When a 250 A switch opens under load at 400 V, the arc has to be drawn off the moving blades, split and cooled. Five of these parts are stacked at each contact gap, 4.5 mm from one to the next.

Datum: the blades' turning axis and their middle plane. The pair of blades is 14 mm wide over all, and its tips sweep a radius of 29.8. The stack starts 8 mm above the axis. A case rib ends at 21.6 from the axis and a vent screen stands at 39 at most.

Two insulating cheeks, 1.5 mm thick, hold the stack with their inner faces 23 apart. Each has slots 6.95 × 1.5 mm, centred 30.35 from the axis.

Hot gas and spatter are normal. Yearly need: 30,000.

Only a magnetic metal pulls the arc in, so this is mild steel. At 1.5 mm it fits the slots and leaves 3 mm gaps in the stack.

The plate is 23 mm wide and 15.9 mm long, from 22.4 to 38.3 mm off the axis. A notch 17 mm wide lets the blades pass with 1.5 mm on each side. Its floor lies at 30 mm. At the lowest plate, 8 mm up, the blade tip reaches only 28.7 mm out, so 1.3 mm remains. The two legs, 3 mm wide, stand beside the blades, where the steel draws the arc towards the notch's floor.

A tab 7 mm long on each side presses into its 6.95 mm slot and ends flush with the cheek's outside. No other fixing is needed.

At 30,000 a year a blanking tool pays: one stroke gives notch, tabs and rounded corners. Nickel plating keeps rust away.

The part in build123d (millimetres):

```python
"""Arc plate 250."""

from collections import namedtuple
from functools import cache
from build123d import *

SIDES = (-1, 1)
RELIEF = 0.7
Spring = namedtuple("Spring", "outside wire coils free fitted")
Frame = namedtuple("Frame", "amps face_w face_h shaft_x outline pole_x pitch half_w half_h room_y bar_w bolt bolt_y lap blade_t knife_deep arc_w spring")
F250 = Frame(amps=250, face_w=130, face_h=81, shaft_x=-16, outline=((-27, 5), (-15, 13), (2, 17.5), (20, 16), (40, 12), (56, 8.5)),
             pole_x=-12.5, pitch=35, half_w=76.5, half_h=65, room_y=40.5, bar_w=20, bolt=8, bolt_y=54, lap=10,
             blade_t=4, knife_deep=17, arc_w=23, spring=Spring(10, 1.2, 2.5, 12, 8.5))
KNIFE_T = 6
CHUTE_NEAR, CHUTE_NOTCH, ARC_T, CHEEK_T = 22.4, 30, 1.5, 1.5
ARC_TAB = 7
ARC_GAP = 1.5


def outline(corners, z=0):
    """A face through corners (x, y) or (x, y, radius), at level z."""
    points = [c[:2] for c in corners]
    if sum(a[0] * b[1] - b[0] * a[1] for a, b in zip(points, points[1:] + points[:1])) < 0:
        points.reverse()
    with BuildSketch(Plane.XY.offset(z)) as sketch:
        Polygon(*points, align=None)
        for x, y, radius in (c for c in corners if len(c) > 2 and c[2]):
            fillet(sketch.vertices().sort_by_distance((x, y, 0))[0], radius)
    return sketch.sketch


def blade_way(f):
    """Half the width of the way that ribs and arc plates leave for the blades."""
    return KNIFE_T / 2 + f.blade_t + ARC_GAP


def chute_ends(f):
    return CHUTE_NEAR, f.room_y - CHEEK_T - RELIEF


def arc_plate(f):
    """A notched plate with a tab for each cheek."""
    (near, far), w, gap = chute_ends(f), f.arc_w / 2, blade_way(f)
    low, high = ((near + far + s * ARC_TAB) / 2 for s in SIDES)
    side = [(gap, CHUTE_NOTCH, 1.5), (gap, near, 0.8), (w, near, 0.8),
            (w, low, 0), (w + CHEEK_T, low, 0.4), (w + CHEEK_T, high, 0.4), (w, high, 0), (w, far, 0.8)]
    with BuildPart() as part:
        extrude(outline(side + [(-x, y, r) for x, y, r in side[::-1]]), ARC_T)
    return part.part


@cache
def make_arc_plate_250():
    return arc_plate(F250)


result = make_arc_plate_250()
```
